- Job: cuts round holes in 0.15 to 0.35 mm dental rubber against the sharp rims of five die holes: 0.8, 1.1, 1.4, 1.7 and 2.0 mm. One punch must serve them all and centre itself in each.
- Datum: the mouth face of the jaw that holds it. The jaw's back is 5.65 mm behind; its hole is made to suit.
- With parallel jaws the die's face lies 10.5 mm in front, and the punch must then seat in the 1.4 mm hole.
- Each die hole is 1 mm deep and then widens to 2.5 mm.
- A screw head stands 1.1 mm above the die's face, its edge 3.75 mm from the punch's axis.
- Worst load: 584 N along the axis, pushing the punch back into its jaw.
- The dentist replaces it with a screwdriver, from the jaw's back, where nothing may stand out.
- Steam at 134 °C.
- 4,000 a year.

A cone fits every hole and centres itself, so the point is a 60 degree cone. Its 3 mm base is wider than the largest hole and stays well clear of the screw head. It reaches 11.7 mm out of the jaw: 10.5 mm to the die, and 1.2 mm into the 1.4 mm hole.

The punch is turned from 420 stainless and hardened to 54 HRC against wear; then the cone is ground.

It goes in from the back on an M3.5 × 0.35 thread, fine enough for the cone to pass through the tapped hole. Cutting pushes it out again, so a 90 degree cone under the head is pulled tight onto its seat, which also centres it. At 1 Nm I estimate 1,270 N of preload at a friction of 0.15, against 584 N.

The head is 1.6 mm high and the slot 0.8 mm deep, which leaves as much metal under the slot. The 2.4 mm neck carries 584 / 4.5 = 130 MPa.

The model, in OpenSCAD:

```openscad
// Punch. The foot of the head's cone is at z = 0, the point toward -z.

$fn = 96;
eps = 0.01;

JAW_Y = -7;
WHEEL_T = 3.5;
DIE_HOLES = [2.0, 1.7, 1.4, 1.1, 0.8];
DIE_Y = JAW_Y + WHEEL_T;
DRIVE_W = 1;
PUNCH_DRIVE_DEPTH = 0.8;
PUNCH_M = 3.5;
PUNCH_ROOT = 3;
PUNCH_RELIEF = 0.9;
PUNCH_HEAD_D = 5;
PUNCH_TOP_Y = -12.65;  // flush with the jaw's back
PUNCH_RIM = 0.85;  // it takes the slot; below it the head is a 90 degree cone, which centres the punch and holds it tight
PUNCH_HEAD_H = PUNCH_RIM + (PUNCH_HEAD_D - PUNCH_M) / 2;
PUNCH_SEAT_Y = PUNCH_TOP_Y + PUNCH_HEAD_H;
NECK_D = 2.4;
CONE_D = 3;
CONE_ANGLE = 60;
CONE_LAND = 0.2;
CONE_BACK = 0.7;
CONE_TAN = tan(CONE_ANGLE / 2);
CONE_L = CONE_D / 2 / CONE_TAN;
PUNCH_THREAD_L = JAW_Y - PUNCH_SEAT_Y;
PUNCH_L = -PUNCH_SEAT_Y - DIE_Y + DIE_HOLES[2] / 2 / CONE_TAN;

r = PUNCH_M / 2;
root = PUNCH_ROOT / 2;
head = PUNCH_HEAD_D / 2;
base = CONE_L - PUNCH_L;
cone = [[0, -PUNCH_L], [CONE_D / 2, base], [CONE_D / 2, base + CONE_LAND]];
neck = [[NECK_D / 2, base + CONE_LAND + CONE_BACK], [NECK_D / 2, -PUNCH_THREAD_L]];
thread = [
    [root, -PUNCH_THREAD_L],
    [r, r - root - PUNCH_THREAD_L],
    [r, -PUNCH_RELIEF],
    [root, -PUNCH_RELIEF],
    [root, 0]
];
top = [[r, 0], [head, head - r], [head, PUNCH_HEAD_H], [0, PUNCH_HEAD_H]];

module punch() {
    rotate_extrude()
        polygon(concat(cone, neck, thread, top));
}

module slot() {
    translate([-DRIVE_W / 2, -PUNCH_HEAD_D, PUNCH_HEAD_H - PUNCH_DRIVE_DEPTH])
        cube([DRIVE_W, 2 * PUNCH_HEAD_D, PUNCH_DRIVE_DEPTH + eps]);
}

difference() {
    punch();
    slot();
}
```
